Two of these upright plates stand on the beam of a hitch base and hold the ends of a 19.05 mm bolt, on which a yoke rocks. Datum: the beam's top, directly under the bolt.

- The bolt axis is 41.3 mm up. The bolt has 82.55 mm of plain shank under its head, then thread. Head and nut sit on the outsides of the pair.
- The plates' inner faces are 66.7 mm apart.
- Two cross plates, 7.94 mm thick, join them 128 mm either side of the bolt, with tabs 25.4 mm high standing on the beam.
- Pads on the yoke push on the inner face over about 200 mm, centred on the bolt.
- Moving parts above come down to 68 mm.

In braking one plate takes 31.5 kN down at the bolt while the other takes 8 kN up, and 28 kN presses one of them outwards. They are welded on, outdoors. Make 2,000 a year.

Bearing at the bolt and the bolt's own thread settle the thickness. At 9.5 mm the cheek at the nut still has 6.35 mm of plain shank, which bears 31,500 / (19.05 x 6.35) = 260 MPa, so I use S355. The nut seats 3.2 mm past the plain shank; with 7.9 mm plates it would sit exactly where the thread starts.

The plate is 62 mm high, under the moving parts, and keeps 11 mm of metal above the hole for the upward load. It is 355.6 mm long, which spreads the weld along the beam, and its ends drop to 25.4 mm.

Slots open at the bottom take the cross plates' tabs with 0.3 mm of play each side, so the box locates itself for welding.

The outline is laser cut. The 19.2 mm hole is drilled and reamed in line through both plates after welding, since weld distortion would put separate holes out of line.

The part in FreeCAD (millimetres):

```python
"""Cheek, drawn lying flat: Y is the height above the beam's top, and Z runs outwards from the inner face."""

import FreeCAD as App
import Part
from FreeCAD import Vector

IN = 25.4
CROSS_T = 5 / 16 * IN
CHEEK_T = 3 / 8 * IN  # a size over 5/16 in, to bear braking and keep the nut off the bolt's plain shank
CHEEK_L, CHEEK_H, CHEEK_TOP, CHEEK_END, CHEEK_R = 14 * IN, 62, 268, IN, IN / 2
CROSS_X = 128
TAB_H = IN
SLOT_PLAY = 0.3
ROCK_H, ROCK_HOLE = 1.625 * IN, 19.2

outline = Part.makePolygon([
    Vector(-CHEEK_L / 2, 0, 0),
    Vector(CHEEK_L / 2, 0, 0),
    Vector(CHEEK_L / 2, CHEEK_END, 0),
    Vector(CHEEK_TOP / 2, CHEEK_H, 0),
    Vector(-CHEEK_TOP / 2, CHEEK_H, 0),
    Vector(-CHEEK_L / 2, CHEEK_END, 0),
    Vector(-CHEEK_L / 2, 0, 0),
])
cheek = Part.Face(outline).extrude(Vector(0, 0, CHEEK_T))

corners = [e for e in cheek.Edges if e.BoundBox.ZLength > CHEEK_T / 2 and e.BoundBox.YMin > CHEEK_END / 2]
cheek = cheek.makeFillet(CHEEK_R, corners)

slot_w = CROSS_T + 2 * SLOT_PLAY
slot_h = TAB_H + 2 * SLOT_PLAY
slots = [
    Part.makeBox(slot_w, 2 * slot_h, CHEEK_T + 2, Vector(x - slot_w / 2, -slot_h, -1))
    for x in (-CROSS_X, CROSS_X)
]
rock_hole = Part.makeCylinder(ROCK_HOLE / 2, CHEEK_T + 2, Vector(0, ROCK_H, -1))
cheek = cheek.cut(slots + [rock_hole])

result = cheek
Part.show(result)
```
